Design the sheet for a servo motor's stator: 145 of them make a stack 50.75 mm high, so 870,000 a year. The stack is shrunk and bonded into a 90 mm aluminium bore and surrounds an eight-pole rotor, 51 mm across, that turns at up to 5000 rpm with a 0.5 mm gap. It carries twelve coils, one to a tooth, of wire 1.05 mm over its enamel, laid by a needle 2.2 mm across that enters from the bore. End insulators locate with 2.2 mm pegs at radius 42 mm, at 0, 150 and 210°, and a 4 mm dowel at 180° reaches in to radius 43.05 mm and must slide along the whole stack.

With four pole pairs at 5000 rpm the flux alternates at 333 Hz, so the sheet is thin: 0.35 mm M270-35A. At this quantity a progressive die punches slots, bore and notch and then blanks the ring, all in one closed piece with no joints.

The bore is 52 mm for the running gap and the outside 90.1 mm for the shrink fit. Teeth are 7.6 mm wide. Their flux divides in two behind the tooth, so the back needs at least 3.8 mm; it has about 4 mm behind the middle of each slot.

Slot mouths are 3 mm wide, which gives the needle 0.4 mm on each side. A narrower mouth would smooth the field but crowd the needle.

Peg holes and the dowel's notch lie behind teeth, where the flux parts to either side and misses the metal least. The notch is 4.1 mm wide, a sliding fit on the dowel.

CAD program (CadQuery, mm):

```python
"""Stator lamination."""

import math
import cadquery as cq

SQUARE = 98.3
HALF = SQUARE / 2
STATOR_SEAT_D = 90
SHEET = 0.35
TEETH, STATOR_BORE, SHRINK_FIT = 12, 52, 0.1
TOOTH_W, SHOE_BACK, SLOT_BOTTOM, SLOT_MOUTH, SLOT_R = 7.6, 27.4, 39.6, 3, 0.4  # the mouth is three wires wide, for the winding needle
PEG_R = 42
PEG_HOLE = 2.5
PEG_ANGLES = [0, 150, 210]
DOWEL_D = 4
DOWEL_L = 6
DOWEL_PLAY = 0.1
DOWEL_ANGLE = 180
DOWEL_TIP = HALF - DOWEL_PLAY - DOWEL_L


def polar(r, degrees):
    return r * math.cos(math.radians(degrees)), r * math.sin(math.radians(degrees))


def slot_side():
    """One side of a slot, from its mouth to the middle of its bottom, with the slot's middle along x."""
    turn = math.radians(180 / TEETH)
    place = lambda u, v: (u * math.cos(turn) + v * math.sin(turn), v * math.cos(turn) - u * math.sin(turn))
    mouth = (SHOE_BACK * math.sin(turn) - SLOT_MOUTH / 2) / math.cos(turn)
    flank = TOOTH_W / 2
    return [place(SHOE_BACK, mouth), place(SHOE_BACK, flank), place(SLOT_BOTTOM, flank), (SLOT_BOTTOM / math.cos(turn), 0)]


def both_sides(side):
    """An outline from its half on one side of the x axis."""
    return side + [(x, -y) for x, y in side[::-1] if y]


def slot_outline():
    return both_sides([(STATOR_BORE / 2 - 1, -SLOT_MOUTH / 2), *slot_side()])


def dowel_notch(play=DOWEL_PLAY):
    """The notch in the back of a tooth along x, open to the outside."""
    floor, out, width = DOWEL_TIP - play, STATOR_SEAT_D / 2 + 1, DOWEL_D + play
    return (
        cq.Workplane("XY")
        .center((floor + out) / 2, 0)
        .rect(out - floor, width)
        .extrude(SHEET)
        .edges("|Z and <X")
        .fillet(SLOT_R)
    )


# only the corners behind the shoes and at the slot's bottom are rounded
slot = (
    cq.Workplane("XY")
    .polyline(slot_outline())
    .close()
    .extrude(SHEET)
    .edges("|Z")
    .filter(lambda e: abs(e.Center().y) > SLOT_MOUTH / 2 + 0.1)
    .fillet(SLOT_R)
)

lamination = (
    cq.Workplane("XY")
    .circle((STATOR_SEAT_D + SHRINK_FIT) / 2)
    .circle(STATOR_BORE / 2)
    .pushPoints([polar(PEG_R, a) for a in PEG_ANGLES])
    .circle(PEG_HOLE / 2)
    .extrude(SHEET)
)
for i in range(TEETH):
    lamination = lamination.cut(slot.rotate((0, 0, 0), (0, 0, 1), (i + 0.5) * 360 / TEETH))

result = lamination.cut(dowel_notch().rotate((0, 0, 0), (0, 0, 1), DOWEL_ANGLE))
```
